This is the fixed frame of a small outrunner motor, 5,000 a year, from a shop with no casting dies. Heights are from the mounting face. Four M4 screws on a 30 mm circle enter it by up to 6 mm. It holds two 16 × 5 mm ball bearings side by side from 1.8 mm, a 14 × 4 mm one ending at 48 mm, and a wound core with a 16 mm bore from 17.5 to 47.25 mm, located by a 2 × 2 × 10 mm key centred at 32.5 mm, on the side where the leads leave. Wiring hangs down to 9.2 mm outside a radius of 9.7 mm. Its three leads drop in from above and leave sideways as a bundle 12 mm wide, nearly 5 mm above the face. A 50 mm can spins from 11 mm up. The base carries 1.9 N·m and a 250 N belt pull 10.75 mm in front of the face, runs hot, and must let cooling air in.

One piece of 6061-T6 keeps both bearing seats and the core's seat true to each other and leads heat out of the core. It is turned from bar, milled and anodised.

The 15.9 mm tube leaves 0.05 mm all round for retaining compound. The peak torque loads that joint to only about 0.2 MPa. The bearing seats are 0.025 mm oversize, also for compound, because a light press would loosen when hot. A relief groove at the shoulder lets the core sit flat.

The plate is 3.5 mm thick. Four ribs, 7 mm wide and rising to 9 mm above the face, hold the threads. Their holes are 8.1 mm deep and blind, which keeps long screws off the wiring. Nine 5 mm slots, 7.5 mm deep, break into the bays between the ribs and admit air. The three under the leads are only 1.5 mm deep. The lead gate is 13 mm wide and open at the top, so nothing has to be threaded. The rim ends at 10.3 mm, 0.7 mm short of the can.

The part in CadQuery (millimetres):

```python
"""Base."""

import math
import cadquery as cq

MOTOR_R = 25
EDGE = 0.3  # edge break and lead-in
LEAD_IN = 0.5
FACE_R = 21.6
CONE_Z = 9.2
FACE_BLEND, RIM_BLEND = 0.4, 3  # at the two ends of the cone
BASE_H = 10.3
PLATE_T = 3.5
POCKET_R = 21.4  # at the plate; the wall follows the cone out to the rim
RIM_BORE_R = 23.3
POCKET_FILLET = 0.5  # left by the cutter
RIB_W, RIB_Z = 7, 9  # a rib holds each mounting hole and shuts it off from the leads
BAY_R, BAY_FILLET = 9.7, 4.2  # inner side and corners of the bays between the ribs
HUB_R, HUB_Z = 9.5, 12  # round the front bearings
NECK_R, NECK_Z = 9, 13  # the hub narrows inside the links of the winding
RECESS_R, RECESS_DEPTH = 9.2, 1.5  # funnel in front of the bearing
TUBE_D = 15.9  # 0.1 under the core's bore, for retaining compound
RELIEF_W, RELIEF_D = 1, 15.4  # lets the core sit flat on its shoulder
TUBE_BORE = 12
TUBE_END_Z = 48
SLOT_W = 5
SLOT_DEPTH = 7.5
GROOVE_DEPTH = 1.5  # the three slots under the lead exit stay blind
SLOT_STEP = 22.5
SLOT_GROUP = ((-SLOT_STEP, 11), (0, 14), (SLOT_STEP, 11))  # angle, radius of the inner end
MOUNT_PCD = 30  # standard face of 50 mm outrunners: 4 x M4 on a 30 mm circle
MOUNT_THREAD, MOUNT_PITCH = 4, 0.7
MOUNT_DEPTH, MOUNT_DRILLED = 7, 8.1  # blind, with a flat floor; screws may enter 6 mm
MOUNT_COUNT = 4
MOUNT_ANGLE = 45
GATE_W, GATE_Z, GATE_FILLET = 13, 4.5, 2.5  # lead exit, open to the rim so that the wired core drops straight in
KEY_W, KEY_L = 2, 10  # DIN 6885 A 2 x 2 x 10
KEY_Z, KEYSEAT_R = 32.5, 6.8
FRONT_BEARING = (8, 16, 5)  # 688ZZ
FRONT_BEARINGS = 2  # side by side, to share the pull of a belt
REAR_BEARING = (8, 14, 4)  # MR148ZZ
SEAT_PLAY = 0.025  # for retaining compound, which still holds when the aluminium is hot
FRONT_BEARING_Z = 1.8
FRONT_SEAT_Z = FRONT_BEARING_Z + FRONT_BEARINGS * FRONT_BEARING[2]
REAR_BEARING_Z = TUBE_END_Z - REAR_BEARING[2]
CORE_Z = 17.5
ANCHOR_R = 19.5


def base_slots():
    """Angle, inner end and depth of each cooling slot; the first group lies under the lead exit."""
    return [(360 / MOUNT_COUNT * group + angle, end, SLOT_DEPTH if group else GROOVE_DEPTH) for group in range(MOUNT_COUNT) for angle, end in SLOT_GROUP]


def radial_slot(angle, end, width):
    """Outline of a slot that runs from a round inner end out through the rim."""
    return cq.Workplane("XY").polarArray(end + MOTOR_R / 2, angle, 360, 1).slot2D(MOTOR_R, width)


def pocket_radius(z):
    return POCKET_R + (RIM_BORE_R - POCKET_R) * (z - PLATE_T) / (RIB_Z - PLATE_T)


def bay_outline(r):
    """Outline of a bay whose outer wall has radius r."""

    def corner(radius, side):
        angle = math.radians(MOUNT_ANGLE) - math.asin(RIB_W / 2 / radius)
        return radius * math.cos(angle), side * radius * math.sin(angle)

    return (
        cq.Sketch()
        .segment(corner(BAY_R, -1), corner(r, -1))
        .arc(corner(r, -1), (r, 0), corner(r, 1))
        .segment(corner(r, 1), corner(BAY_R, 1))
        .arc(corner(BAY_R, 1), (BAY_R, 0), corner(BAY_R, -1))
        .assemble()
        .vertices()
        .fillet(BAY_FILLET)
        .reset()
    )


def bay_room():
    """The room between two ribs, on +x."""
    outlines = [bay_outline(pocket_radius(z)).moved(cq.Location((0, 0, z))) for z in (PLATE_T, RIB_Z)]
    return cq.Workplane("XY").placeSketch(*outlines).loft(ruled=True).faces("<Z").edges().fillet(POCKET_FILLET)


def gate_outline():
    """The lead gate as seen from +x, with a lead-in at the rim; it lies inside the wall."""
    flank = [(GATE_W / 2, GATE_Z), (GATE_W / 2, BASE_H - LEAD_IN), (GATE_W / 2 + 2 * LEAD_IN, BASE_H + LEAD_IN)]
    points = flank + [(-y, z) for y, z in reversed(flank)]
    return cq.Sketch().polygon(points + points[:1]).vertices("<Y").fillet(GATE_FILLET).reset()


front_r, rear_r, tube_r, bore_r = (FRONT_BEARING[1] + SEAT_PLAY) / 2, (REAR_BEARING[1] + SEAT_PLAY) / 2, TUBE_D / 2, TUBE_BORE / 2
bay = bay_room()
profile = [
    (front_r, RECESS_DEPTH), (RECESS_R, 0), (FACE_R, 0), (MOTOR_R, CONE_Z), (MOTOR_R, BASE_H - EDGE), (MOTOR_R - EDGE, BASE_H),
    (RIM_BORE_R, BASE_H), (RIM_BORE_R, RIB_Z), (HUB_R, RIB_Z), (HUB_R, HUB_Z), (NECK_R, NECK_Z), (NECK_R, CORE_Z - EDGE), (NECK_R - EDGE, CORE_Z),
    (RELIEF_D / 2, CORE_Z), (RELIEF_D / 2, CORE_Z + RELIEF_W), (tube_r, CORE_Z + RELIEF_W),
    (tube_r, TUBE_END_Z - EDGE), (tube_r - EDGE, TUBE_END_Z), (rear_r + EDGE, TUBE_END_Z), (rear_r, TUBE_END_Z - EDGE),
    (rear_r, REAR_BEARING_Z), (bore_r, REAR_BEARING_Z), (bore_r, FRONT_SEAT_Z), (front_r, FRONT_SEAT_Z),
]
section = cq.Sketch().polygon(profile + profile[:1])
for (x, z), blend in (((FACE_R, 0), FACE_BLEND), ((MOTOR_R, CONE_Z), RIM_BLEND)):
    section = section.vertices(cq.selectors.NearestToPointSelector((x, z, 0))).fillet(blend).reset()
base = cq.Workplane("XZ").placeSketch(section).revolve(360, (0, 0, 0), (0, 1, 0))

# bays between the ribs
for i in range(MOUNT_COUNT):
    base = base.cut(bay.rotate((0, 0, 0), (0, 0, 1), 360 / MOUNT_COUNT * i))

# cooling slots, their edges broken
for angle, end, depth in base_slots():
    base = base.cut(radial_slot(angle, end, SLOT_W).extrude(depth))
    base = base.cut(radial_slot(angle, end - EDGE, SLOT_W + 2 * EDGE).extrude(EDGE, taper=45))

# mounting holes
base = (
    base.copyWorkplane(cq.Workplane("YX"))
    .polarArray(MOUNT_PCD / 2, MOUNT_ANGLE, 360, MOUNT_COUNT)
    .cskHole(MOUNT_THREAD, MOUNT_THREAD + 2 * EDGE, 90, MOUNT_DEPTH)
    .polarArray(MOUNT_PCD / 2, MOUNT_ANGLE, 360, MOUNT_COUNT)
    .hole(MOUNT_THREAD - MOUNT_PITCH, MOUNT_DRILLED)
)

# lead gate
base = base.cut(cq.Workplane("YZ", origin=(ANCHOR_R, 0, 0)).placeSketch(gate_outline()).extrude(MOTOR_R))

# keyseat
base = base.cut(cq.Workplane("YZ", origin=(KEYSEAT_R, 0, KEY_Z)).slot2D(KEY_L, KEY_W, 90).extrude(KEY_W))

result = base
```
